- Holds a glass pane on a vacuum box, from outside; two windows per box, 80 frames a year.
- Datum: window centre on the wall's outer face. The face is 430 mm square.
- Wall: a rim 365.5 mm square outside, corners R12.75, stands 10 mm high. The opening behind the glass is 322 mm square and must stay in full view.
- Pane: 356 mm square, outer face at 13 mm.
- Cushion: soft rubber ring on the glass, 326 mm square inside, 8 mm wide, 5 mm thick, to be squeezed to 4 mm. It pushes back with an estimated 6 N per mm of length.
- Studs: 16 M6, at 95 mm pitch round a 380 mm square, 30 mm high, with a weld foot 7.5 mm across. Washers take 2.6 mm; the cap nuts are threaded 7.2 mm deep.
- Glass must not touch metal.
- Indoors, 5 to 60 °C, outside the vacuum.

The frame must press evenly on a soft cushion, however hard the nuts are tightened. So it bottoms on the wall, and a milled rebate sets the squeeze: 13 mm to the glass plus 4 mm of cushion makes it 17 mm deep.

It sits outside the vacuum, so painted mild steel will do. I cut it from plate, grind it flat and mill it.

The frame is 21 mm thick. Under 20.2 mm the cap nuts would bottom on the studs before they clamp. Over the glass, 4 mm remains as a lip. The cushion's 6 N/mm acts 16.5 mm from its root: 6 × 6 × 16.5 / 4² = 37 MPa, well within S235.

The rebate is 367 mm square, 0.75 mm clear of the rim all round. The 8 mm holes leave 1 mm round each stud, so the rim locates the frame and the studs only pull. Countersinks behind clear the stud welds.

The 326 mm opening stands 2 mm back from the wall's at each side. Outside, 410 mm square leaves 10 mm of wall all round.

The part in build123d (millimetres):

```python
"""Window frame."""

from build123d import *

FRAME, FRAME_T, FRAME_R, FRAME_EDGE_R = 410, 21, 5, 2
SIGHT, SIGHT_R = 326, 10
STUD_PITCH = 95
STUD_HOLE = 8
STUD_SINK = 11
STUDS = [(i * STUD_PITCH, j * STUD_PITCH) for j in range(-2, 3) for i in range(-2, 3) if 2 in (abs(i), abs(j))]
PANE, PANE_T, PANE_R, PANE_Z = 356, 15, 8, -2
STRIP_T, WINDOW_PLAY = 2, 0.75  # the strip keeps the pane's edge off the rim
POCKET, POCKET_R = PANE + 2 * (STRIP_T + WINDOW_PLAY), PANE_R + STRIP_T + WINDOW_PLAY
RIM_T = 2
RIM, RIM_R = POCKET + 2 * RIM_T, POCKET_R + RIM_T
CUSHION_T = 5
CUSHION_GIVE = 1
REBATE, REBATE_R = RIM + 2 * WINDOW_PLAY, RIM_R + WINDOW_PLAY
REBATE_DEPTH = PANE_Z + PANE_T + CUSHION_T - CUSHION_GIVE


def square_ring(outer, outer_r, inner, inner_r, height):
    with BuildPart(mode=Mode.PRIVATE) as part:
        with BuildSketch():
            RectangleRounded(outer, outer, outer_r)
            RectangleRounded(inner, inner, inner_r, mode=Mode.SUBTRACT)
        extrude(amount=height)
    return part.part


with BuildPart() as part:
    add(square_ring(FRAME, FRAME_R, SIGHT, SIGHT_R, FRAME_T))
    fillet(part.faces().sort_by(Axis.Z)[-1].outer_wire().edges(), FRAME_EDGE_R)
    with BuildSketch():
        RectangleRounded(REBATE, REBATE, REBATE_R)
    extrude(amount=REBATE_DEPTH, mode=Mode.SUBTRACT)
    with Locations(-Plane.XY), Locations(*STUDS):  # sunk behind, clear of the studs' welds
        CounterSinkHole(STUD_HOLE / 2, STUD_SINK / 2, counter_sink_angle=90)

result = part.part
```
